Design the structural frame of a vacuum oven's door. It carries the window and gasket, and hangs on two pivot blocks.

Heights are from the face toward the chamber, positions from the door's centre.

- Gasket: needs a groove 17 mm wide, 6.5 mm deep, on a 315 mm square with 10 mm corners.
- Window: a 234 mm square stack of glass and seals, 16.8 mm deep, its front at height 33.5 mm; clear view 198 mm square.
- Window retainer: 266 mm square, on M4 screws at 125 mm out and 0 and ±90 mm along each side.
- Pivot blocks: seats at height 25 mm, M5 screws 24 mm left and right, 142.3 mm up and down.
- Cover spacers: same height, M4, 164 mm up and down.
- A hot-side gap is needed inside the cover, 342 mm square.
- Atmosphere: 10 kN on the door, 5 kN of it through the glass on a 222 mm square.
- 200 °C, vacuum-tight; 400 yearly.

Stepped on both faces and open in the middle, this frame would turn most of a solid plate into chips. At 400 a year a sand casting in A356 gives the steps cheaply, and the working faces are then milled.

The body is 338 mm square, 2 mm clear of the cover all round, and 25 mm thick. A raised land takes the retainer at 33.5 mm.

The glass sits on a ledge 18 mm wide. Behind it the inner face has a hollow 8 mm deep, left as cast with 20° of draft and 5 mm fillets round its floor. This leaves 8.7 mm under the seat. The glass load is 0.101 x 222 / 4 = 5.6 N/mm, 6 mm from the pocket's wall, so the ledge sees 6 x 5.6 x 6 / 8.7² = 2.7 MPa.

Every screw hole is blind, because a through hole could leak. Drilled 14 mm deep, the cover's holes still leave 3.5 mm of metal above the gasket groove.

CAD program (CadQuery, mm):

```python
"""Door frame. z = 0 lies 40 mm above the face toward the chamber, so a height in the brief is z + 40."""

from math import radians, tan
import cadquery as cq

M4 = (4, 0.7)
M5 = (5, 0.8)
SKIN = 1
CHAMBER = 318
WALL = 3
FRAME, FRAME_T, FRAME_R = 338, 40, 10  # it touches the cover nowhere
GLASS = 230
GLASS_T = 12
APERTURE, POCKET_R = 198, 10
SEAL_SET = 2.4
SEAT, LAND = GLASS + 4, 266
LAND_DEPTH, STEP_DEPTH = 6.5, 15  # insulation fills the step round the land
SEAT_DEPTH = LAND_DEPTH + 2 * SEAL_SET + GLASS_T
DISH, DISH_R, DISH_DEPTH, DISH_DRAFT = 274, 16, 8, 20
RETAINER_SCREWS = [(x, 125) for x in (-90, 0, 90)]
BLIND = (11, 14)  # thread and drill depths of the frame's blind holes
COVER_SCREW = 164
GROOVE_W = 17
GROOVE_DEPTH = 6.5
SEAL_LINE, SEAL_LINE_R = CHAMBER - WALL, 10
YOKE_T = 10
YOKE_H = 322
PLAY = 0.2
BUSH_RIM_T = 1.5
BLOCK_T = 12
BLOCK_SCREWS = (-24, 24)
BLOCK_Z = YOKE_H / 2 - YOKE_T - SKIN - PLAY - BUSH_RIM_T  # outer face of a block
BLOCK_MID = BLOCK_Z - BLOCK_T / 2


def core(thread):
    return round(thread[0] - thread[1], 1)


def tapped_hole(thread, length, depth):
    r, drill_r = thread[0] / 2, core(thread) / 2
    return (
        cq.Workplane("XZ")
        .polyline([
            (0, 0),
            (r, 0),
            (r, -length),
            (drill_r, -length),
            (drill_r, -depth),
            (0, -depth - drill_r / tan(radians(59))),
        ])
        .close()
        .revolve(360, (0, 0, 0), (0, 1, 0))
    )


def four_sides(points):
    return [p for x, y in points for p in ((x, y), (-y, x), (-x, -y), (y, -x))]


def square(size, r, z0, z1, draft=0):
    profile = cq.Sketch().rect(size, size).vertices().fillet(r)
    return (
        cq.Workplane("XY", origin=(0, 0, z0))
        .placeSketch(profile)
        .extrude(z1 - z0, taper=draft)
    )


def seal_loop(w, z0, z1):
    return square(SEAL_LINE + w, SEAL_LINE_R + w / 2, z0, z1).cut(
        square(SEAL_LINE - w, SEAL_LINE_R - w / 2, z0, z1)
    )


def dish():
    """The as-cast hollow in the door's inner face."""
    return (
        square(DISH, DISH_R, -FRAME_T, DISH_DEPTH - FRAME_T, DISH_DRAFT)
        .faces(">Z")
        .edges()
        .fillet(5)
    )


BLOCK_HOLES = [(x, y) for x in BLOCK_SCREWS for y in (-BLOCK_MID, BLOCK_MID)]
COVER_HOLES = [(0, COVER_SCREW), (0, -COVER_SCREW)]

result = (
    square(FRAME, FRAME_R, -FRAME_T, -STEP_DEPTH)
    .union(square(LAND, POCKET_R, -STEP_DEPTH, -LAND_DEPTH))
    .cut(square(SEAT, POCKET_R, -SEAT_DEPTH, 0))
    .cut(square(APERTURE, POCKET_R, -FRAME_T, 0))
    .cut(dish())
    .cut(seal_loop(GROOVE_W, -FRAME_T, GROOVE_DEPTH - FRAME_T))
)
for depth, holes, thread in (
    (STEP_DEPTH, COVER_HOLES, M4),
    (LAND_DEPTH, four_sides(RETAINER_SCREWS), M4),
    (STEP_DEPTH, BLOCK_HOLES, M5),
):
    hole = tapped_hole(thread, *BLIND)
    for x, y in holes:
        result = result.cut(hole.translate((x, y, -depth)))
```
